All of a palletizing robot's supplies arrive at one panel on the back of its base. Positions are from the panel's middle.

- Base: a flat pad of 384 × 194 round a window of 320 × 130, with six M6 threads at 0 and ±175 across, ±80 up; a gasket lies between
- Power connector at −70: its body needs 110 × 34; four M4 screws, 130 × 32 apart, go in from outside, with nothing loose behind them
- Signal socket at 30, thread 20 mm
- Tool socket at 80 and air union at 125, threads 16 mm, all three held by nuts behind
- Plugs are pushed, pulled and leaned on
- It comes off with everything mounted, for wiring
- 800 a year

This is a flat part full of openings, so it is laser cut from sheet and painted.

The thickness comes from the power connector. Its M4 screws must do without loose nuts, so they need threads in the plate itself. At 4 mm steel gives nearly six turns of M4; aluminium threads would wear sooner. The same 4 mm keeps the plate flat on its gasket between screws 175 mm apart, and stiff when someone leans on a plug.

The outline is 380 × 190 with 12 mm corners, 2 mm inside the pad all round. The power cut-out is 112 × 36, which gives the body 1 mm on each side, and the round holes are 0.3 over their threads. All connectors sit on the centre line, where the window behind is open. After cutting, only the four M4 holes need tapping.

The part in OpenSCAD (millimetres):

```openscad
// Connector plate.

$fn = 96;

eps = 0.01;

CLEAR = 6.6;  // M6

PANEL = [380, 190];
PANEL_RADIUS = 12;
PANEL_HOLES = [for (x = [-175, 0, 175], y = [-80, 80]) [x, y]];

PANEL_SHEET = 4;
POWER_INLET = [-70, 0];  // size 24B
POWER_INLET_CUT_OUT = [112, 36];
POWER_INLET_RADIUS = 2;
POWER_INLET_SCREWS = [130, 32];
POWER_INLET_THREAD = 4;
ROUND_INLETS = [  // along the panel, up, thread
    [30, 0, 20],  // signal
    [80, 0, 16],  // tool
    [125, 0, 16]  // air
];

module rounded(size, radius) {
    offset(r = radius)
        square([size.x - 2 * radius, size.y - 2 * radius], center = true);
}

module corners_of(size) {
    for (a = [-1, 1], b = [-1, 1])
        translate([a * size.x / 2, b * size.y / 2])
            children();
}

module power_inlet() {
    rounded(POWER_INLET_CUT_OUT, POWER_INLET_RADIUS);
    corners_of(POWER_INLET_SCREWS)
        circle(d = POWER_INLET_THREAD);
}

module round_inlets() {
    for (inlet = ROUND_INLETS)
        translate([inlet[0], inlet[1]])
            circle(d = inlet[2] + 0.3);
}

module screw_holes() {
    for (spot = PANEL_HOLES)
        translate(spot)
            circle(d = CLEAR);
}

difference() {
    linear_extrude(PANEL_SHEET)
        rounded(PANEL, PANEL_RADIUS);

    translate([0, 0, -eps])
        linear_extrude(PANEL_SHEET + 2 * eps) {
            translate(POWER_INLET)
                power_inlet();
            round_inlets();
            screw_holes();
        }
}
```
